The axle turns with one undriven rail wheel and carries up to 14 kN at its middle. Taking the wheel's middle plane as datum, the hub is 110 mm long with a 60 mm H7 bore and is pressed on from one end. Two bearings, 50 x 90 x 23 mm, start 83 mm either side of the datum. Seals for a 58 mm shaft run between 69 and 77 mm on both sides, in housings that begin at 63 mm with a 62 mm mouth. Closed covers leave 114 mm of room to each side. The wheel and both bearings need a definite stop, and dust reaches the seals from the wheel side. Sixty are made each year.

Everything is round and goes on from the ends, so the axle is turned from C45 bar, quenched and tempered, and ground on its seats. The 58 mm lands are induction hardened to at least 55 HRC and then ground without lengthwise feed, as dust under a seal's lip would groove steel that is only tempered, at some 220 HB.

The wheel seat is 60.08 mm in diameter, a firm press fit in the 60 mm bore. A 70 mm collar, 6 mm wide, stops the hub on one side. From there the steps fall outward: 58 mm for the seals, then 50.03 mm for the bearings. The hub therefore slides freely over the seal land before it meets its seat. The ends of the 58 mm lands, at 83 mm, are the stops for the bearings.

The axle is 216 mm long. It ends 2 mm beyond each bearing and 6 mm short of the covers.

With the load taken at the middle, bending is 7 kN x 94.5 mm = 0.66 kN m, or 31 MPa on 60 mm. Stiffness and standard bearing sizes set the diameters, not strength.

The part in CadQuery (millimetres):

```python
"""Idler axle."""

import math
import cadquery as cq

HUB_L = 110
WHEEL_BORE = 60
BEARING_BORE = 50
BEARING_W = 23
SEAL = (58, 80, 8)
HOUSING_AT = 63
HOUSING_SEAT = 20
SHOULDER = HOUSING_AT + HOUSING_SEAT
JOURNAL_END = SHOULDER + BEARING_W + 2
WHEEL_SEAT = WHEEL_BORE + 0.08
BEARING_SEAT = BEARING_BORE + 0.03
AXLE_COLLAR = 70


def turned(profile):
    """Revolves (diameter, z) points about Z."""
    return (
        cq.Workplane("XZ")
        .polyline([(d / 2, z) for d, z in profile])
        .close()
        .revolve(360, (0, 0, 0), (0, 1, 0))
    )


def stepped(start, *steps, edge=1):
    """The profile of a shaft from z = start through steps (diameter, z of its end), with a lead-in on every outer corner."""
    points, before = [(0, start)], 0
    for d, end in (*steps, (0, None)):
        rise = abs(d - before) / 2
        lead = edge if rise > edge + 0.1 else rise
        if d > before:
            corner = [(before, start), (d - 2 * lead, start), (d, start + lead)]
        else:
            corner = [(before, start - lead), (before - 2 * lead, start), (d, start)]
        points += [p for p in corner if math.dist(p, points[-1]) > 1e-6]
        before, start = d, end
    return list(dict.fromkeys((round(d, 4), round(z, 4)) for d, z in points))


AXLE_STEPS = [
    (BEARING_SEAT, -SHOULDER),
    (SEAL[0], -HUB_L / 2 - 6),
    (AXLE_COLLAR, -HUB_L / 2),
    (WHEEL_SEAT, HUB_L / 2),
    (SEAL[0], SHOULDER),
    (BEARING_SEAT, JOURNAL_END),
]
IDLER_AXLE = stepped(-JOURNAL_END, *AXLE_STEPS)

axle = turned(IDLER_AXLE)

result = axle
```
